However slowly a hand turns the key, the switch's contacts must move fast. Design the loose star that stores the energy and throws the shaft, in steps of 90°.

Two opposed sliders press on it with noses of 5 mm radius. Each spring has 11 N/mm. At rest it is compressed by 1.5 mm, with the nose centre 19.1 mm from the axis, and the slider can retreat 7.7 mm. The pair must store 0.8 J. At rest the noses stand on the shaft's own detent wheel, not on this star.

The key's spindle, 5.95 mm in diameter, carries a cross pin 2.5 × 10 mm, in line with the sliders at rest. It must turn 24° each way before it drives the star. Four 5 mm pins of the shaft, at radius 10 and 45° to the sliders, need 20° each way.

A hand applies up to 3.5 N m. There is 4.7 mm between bush and detent wheel, and 22 mm of radius. 5,000 a year.

The star needs high lobes, curved slots and an odd-shaped bore, all with one straight section. Sintering presses these in one stroke. Hardening to 50 HRC protects the lobes from the sliders.

The crests reach 21.4 mm and push each slider back by 21.4 + 5 − 19.1 = 7.3 mm. That stores ½ × 11 × (8.8² − 1.5²) = 0.41 J a spring. The valleys are slightly deeper than the noses reach, so at rest the sliders stand on the detent wheel.

The bore is a bow tie that gives the cross pin its 24° each way. Past the crest the star can run ahead of the key. Four arc slots, 5.24 mm wide, leave the shaft's pins 20°, so a hand has turned the shaft by only 25° when the star passes its crest at 45°. Between slot and valley 2.9 mm of steel remains.

A hand's 3.5 N m puts 3500 / 8 = 440 N on each end of the cross pin. The star is 4.5 mm thick, to turn freely in its 4.7 mm gap.

CAD program (FreeCAD, mm):

```python
"""Snap star. The key turns it ahead of the shaft, and its high lobes wind up the detents' springs.
Past dead centre it runs away from the key and throws the contacts through make or break."""

import FreeCAD as App
import Part
from FreeCAD import Vector
from math import asin, atan2, cos, degrees, radians, sin, sqrt

REAR_BUSH = (6, 8, 12, 3)
SPINDLE_DIA = REAR_BUSH[0] - 0.05
CROSS_PIN = (2.5, 10)
KEY_PLAY, SNAP_PLAY = 24, 20  # lost motion each way: of the key's spindle in the snap star, and of that on the crank pins
SNAP_THICK = 4.5
SNAP_LOBE = (13, 8.4)
VALLEY_R = 4
CRANK_R = 10
CRANK_PIN = (5, 20)
STAR_PLAY = 0.12


def polar(radius, angle):
    return Vector(radius * cos(radians(angle)), radius * sin(radians(angle)), 0)


def arc(start, middle, end):
    return Part.Arc(start, middle, end).toShape()


def prism(edges, thick):
    return Part.Face(Part.Wire(edges)).extrude(Vector(0, 0, thick))


def star(lobe, thick):
    """Four round lobes, and valleys that are tangent to them."""
    across, reach = lobe[0] / sqrt(2), lobe[1] + VALLEY_R
    valley = Vector(across + sqrt(reach**2 - across**2), 0, 0)
    tangent = valley + (Vector(across, across, 0) - valley) * (VALLEY_R / reach)
    radius, angle = tangent.Length, degrees(atan2(tangent.y, tangent.x))
    edges = []
    for turn in range(0, 360, 90):
        edges.append(arc(polar(radius, turn - angle), polar(valley.x - VALLEY_R, turn), polar(radius, turn + angle)))
        edges.append(arc(polar(radius, turn + angle), polar(sum(lobe), turn + 45), polar(radius, turn + 90 - angle)))
    return prism(edges, thick)


pin, reach = CROSS_PIN[0] / 2, CROSS_PIN[1] / 2 + 0.5
apex = pin / cos(radians(KEY_PLAY))
corner = polar(reach, KEY_PLAY + degrees(asin(pin / reach)))  # where the flank meets the outer circle
x, y = corner.x, corner.y
bow_tie = prism([
    Part.makeLine(Vector(0, apex, 0), Vector(x, y, 0)),
    arc(Vector(x, y, 0), Vector(reach, 0, 0), Vector(x, -y, 0)),
    Part.makeLine(Vector(x, -y, 0), Vector(0, -apex, 0)),
    Part.makeLine(Vector(0, -apex, 0), Vector(-x, -y, 0)),
    arc(Vector(-x, -y, 0), Vector(-reach, 0, 0), Vector(-x, y, 0)),
    Part.makeLine(Vector(-x, y, 0), Vector(0, apex, 0)),
], SNAP_THICK)
corners = [e for e in bow_tie.Edges
           if e.BoundBox.ZLength > SNAP_THICK / 2 and abs(e.CenterOfMass.x) > pin]
bow_tie = bow_tie.makeFillet(0.3, corners)
spindle = Part.makeCylinder((SPINDLE_DIA + STAR_PLAY) / 2, SNAP_THICK)

play = SNAP_PLAY - degrees(STAR_PLAY / CRANK_R)
half = CRANK_PIN[0] / 2 + STAR_PLAY
inner, outer = CRANK_R - half, CRANK_R + half
low, high = 45 - play, 45 + play
slot = prism([
    arc(polar(outer, low), polar(outer, 45), polar(outer, high)),
    arc(polar(outer, high), polar(CRANK_R, high) + polar(half, high + 90), polar(inner, high)),
    arc(polar(inner, high), polar(inner, 45), polar(inner, low)),
    arc(polar(inner, low), polar(CRANK_R, low) + polar(half, low - 90), polar(outer, low)),
], SNAP_THICK)

wheel = star(SNAP_LOBE, SNAP_THICK).cut(bow_tie).cut(spindle)
for turn in range(0, 360, 90):
    wheel = wheel.cut(slot.rotated(Vector(0, 0, 0), Vector(0, 0, 1), turn))

result = wheel.removeSplitter()
Part.show(result)
```
